- Closes the connector box at the back of a robot arm, and carries the arm's main connector and a small circuit board. It is taken off to change a cell on the board.
- Datum: the middle of the box's open face.
- Box: 104 mm square outside with 5 mm corners, 92 mm square inside, M4 threads on a 94 mm square. Screw heads are 7 mm across. The joint is bedded in sealant.
- Connector, on the outside: flange 43 × 93 mm and 4 mm thick, opening 35 × 60 mm, four M4 × 8 screws on 32 × 83 mm. Its terminal block, 32 mm wide, reaches 8 mm behind the flange.
- Board, on the inside: 42 × 80 mm, M3 holes on 34 × 72 mm, held by press-in standoffs 12 mm long and 4.2 mm across, whose ends lie flush with the lid's outside.
- Load: the plug is pushed in and pulled by hand.
- Indoors, with drips. 300 a year.

Everything here is an outline or a hole in a flat plate, so the lid is laser-cut from 4 mm 5052-H32 sheet and its connector holes are tapped M4. Four millimetres gives 5.7 turns of thread. An M4 × 8 screw through the 4 mm connector flange then ends flush inside.

Connector and board only fit side by side. The connector sits 21 mm to one side of the middle, where its flange clears the lid's screw heads by 1 mm. The board sits 23 mm to the other side, 2 mm from the box wall. That leaves 7 mm between the board's edge and the terminal block.

The lid matches the box's 104 mm outline and 5 mm corners. Its own screws pass 4.5 mm holes, which take up the box's tolerance.

The part in FreeCAD (millimetres):

```python
"""Box lid."""

import FreeCAD as App
import Part
from FreeCAD import Vector

CLEARANCE = {2: 2.4, 3: 3.4, 4: 4.5, 5: 5.5, 6: 6.6, 8: 9, 10: 11}  # ISO 273, medium
BOX_SIDE = 104
BOX_CORNER = 5
LID_T = 4
LID_PITCH = 94
CONNECTOR_X, CONNECTOR_CUTOUT, CONNECTOR_CORNER, CONNECTOR_PITCH = 21, (35, 60), 3, (32, 83)  # panel cut-out of a size 10B heavy-duty housing
BOARD_X = -23
BOARD_PITCH = (34, 72)
STANDOFF_D = 4.2


def corners(pitch_x, pitch_y, x0=0):
    return [(x0 + x * pitch_x / 2, y * pitch_y / 2) for x, y in ((1, 1), (-1, 1), (-1, -1), (1, -1))]


def rounded_plate(length, width, radius, x0=0):
    plate = Part.makeBox(length, width, LID_T, Vector(x0 - length / 2, -width / 2, 0))
    upright = [e for e in plate.Edges if e.BoundBox.ZLength > LID_T / 2]
    return plate.makeFillet(radius, upright)


def drills(places, d):
    return [Part.makeCylinder(d / 2, LID_T, Vector(x, y, 0)) for x, y in places]


lid = rounded_plate(BOX_SIDE, BOX_SIDE, BOX_CORNER)
lid = lid.cut(rounded_plate(*CONNECTOR_CUTOUT, CONNECTOR_CORNER, CONNECTOR_X))
lid = lid.cut(drills(corners(LID_PITCH, LID_PITCH), CLEARANCE[4]))
lid = lid.cut(drills(corners(*CONNECTOR_PITCH, CONNECTOR_X), 4))
lid = lid.cut(drills(corners(*BOARD_PITCH, BOARD_X), STANDOFF_D))

result = lid
Part.show(result)
```
